- A collar that closes the gap between a drone's belly and the top of its nose leg.
- Datum: the middle of a metal fork that comes down through the belly; x forward, heights from the leg's top edge.
- The belly is flat, 12.5 mm above the leg's top.
- The fork is 64 mm long and 9 wide, with round ends. It holds the leg's flat spar between its cheeks.
- The leg's top is a streamlined section from x -45 to x 71, 17.8 mm thick inside its 1.2 mm shells. The leg rakes forward as it goes down.
- Two M5 x 20 bolts cross the fork at x 21 and -21, 6.5 mm up. Their heads and lock nuts must stay reachable, and shouldn't stand out in the airstream.
- Landing loads go from spar to fork through the bolts, not through the collar.
- Rain and grit; 40 a year.

With no landing load to carry, the collar only has to fit and fair. Sintered PA12 does that, and follows the raked section without a mould.

It is 12 mm high, with 0.25 mm left to belly and leg, so it never becomes the thing that the leg pushes on. Its section is the leg's inner one grown outward by 2.4 mm, about 1.2 mm proud of the shells, and it shifts slightly with height to follow the rake. A slot 0.15 mm larger all round than the fork lets it slide on from below and be bonded.

The bolts need more width than the section has, so two round bosses, 12 mm across and 25 long, stand out at their places. Each has a 9 mm pocket for the head on one side and a hexagonal one on the other, which keeps the nut from turning. The nut bears directly on the fork. Under each head lie almost 3 mm of nylon, the only places where the collar is clamped.

The part in CadQuery (millimetres):

```python
"""Nose socket. A collar under the belly: it fairs the fork into the leg, and carries no load.

The origin is the aircraft's: the fork's middle is at x = 425, and the leg's top edge at z = 229.
"""

import math
import cadquery as cq

Y = cq.Vector(0, 1, 0)
SIDES = (1, -1)
BELLY_EXTRA = 0.5
LAND = 0.4  # half of the blunt edge inside each leading and trailing edge
BOND = 0.15  # glue line
SEAM_GAP = 0.25  # left to the belly above, and to the leg below
BELLY_Z = 242
STATIONS = [(1 - math.cos(math.pi * k / 20)) / 2 for k in range(21)]
KNOTS = [*range(20), 19.7]  # of the splines through the stations; the last step is short, so that they run out straight
NOSE_LEG = (229, 496, 380, 17)
LEG_BOLTS = [(446, 235.5), (404, 235.5)]
LEG_BOLT_SEATS = (-7.5, 4.5)
LEG_BOSS = (12, 25)
NOSE_POST_X, NOSE_POST, NOSE_COLLAR = 425, (64, 9), 2.4  # the fork's middle, its length and width, and how far the collar's section is grown outward from the leg's inner one
KEEL_TOP = 255


def mix(a, b, t):
    return a + (b - a) * t


def profile(u, side, thick):
    """Height of the upper (1) or lower (-1) surface at the fraction u of the chord: NACA four-digit thickness."""
    return side * 5 * thick * (0.2969 * u ** 0.5 - 0.126 * u - 0.3516 * u ** 2 + 0.2843 * u ** 3 - 0.1036 * u ** 4)


def foil(rows, wall):
    """A loft through two rows (upper points, lower points), each from the leading to the trailing edge, grown outward by wall."""
    sections = []
    for row in rows:
        curves = []
        for side, points, inner, outer in zip(SIDES, row, *rows):
            grown = []
            for i, point in enumerate(points):
                span = outer[i] - inner[i]
                if 0 < i < len(points) - 1:
                    normal = span.cross(points[i + 1] - points[i - 1]).normalized() * side
                else:
                    normal = span.cross(Y).normalized() * (-1 if i else 1) + Y * side
                grown.append(point + normal * wall + Y * (side * LAND))
            curves.append(cq.Edge.makeSpline(grown, parameters=KNOTS))
        sections.append(curves)
    (a, b), (c, d) = sections
    faces = [cq.Face.makeRuledSurface(*pair) for pair in ((a, c), (b, d), (a, b), (c, d))]
    for corners in (
        [edge.startPoint() for edge in (a, b, d, c)],
        [edge.endPoint() for edge in (a, b, d, c)],
    ):
        faces.append(cq.Face.makeFromWires(cq.Wire.makePolygon(corners, close=True)))
    return cq.Solid.makeSolid(cq.Shell.makeShell(faces))


def leg_row(z, front, rear, thick):
    return [[cq.Vector(mix(front, rear, u), profile(u, side, thick), z) for u in STATIONS] for side in SIDES]


def nose_post(grow=0):
    length, width = (size + 2 * grow for size in NOSE_POST)
    return cq.Workplane("XY").center(NOSE_POST_X, 0).slot2D(length, width).extrude(KEEL_TOP)


def leg_bolt_bosses():
    d, length = LEG_BOSS
    return cq.Workplane("XZ").pushPoints(LEG_BOLTS).circle(d / 2).extrude(length / 2, both=True)


def leg_bolt_holes():
    head, nut = LEG_BOLT_SEATS
    at_head = cq.Workplane("XZ", origin=(0, head, 0)).pushPoints(LEG_BOLTS)
    at_nut = cq.Workplane("XZ", origin=(0, nut, 0)).pushPoints(LEG_BOLTS)
    shanks = at_head.circle(5.2 / 2).extrude(head - nut, combine=False)
    heads = at_head.circle(9 / 2).extrude(head + 20, combine=False)
    nuts = at_nut.polygon(6, 2 * 4.1 / math.cos(math.pi / 6)).extrude(-14)
    return shanks.union(heads).union(nuts)


root, front, rear, thick = NOSE_LEG
rows = [
    leg_row(BELLY_Z + 4, front - 6, rear - 14, thick),
    leg_row(root - 4, front + 2, rear + 4, thick),
]
low, high = root + SEAM_GAP, BELLY_Z - BELLY_EXTRA - SEAM_GAP
layer = cq.Workplane("XY", origin=(0, 0, low)).box(800, 100, high - low, centered=(False, True, False))

result = (
    cq.Workplane(obj=foil(rows, NOSE_COLLAR))
    .union(leg_bolt_bosses())
    .intersect(layer)
    .cut(nose_post(BOND))
    .cut(leg_bolt_holes())
)
```
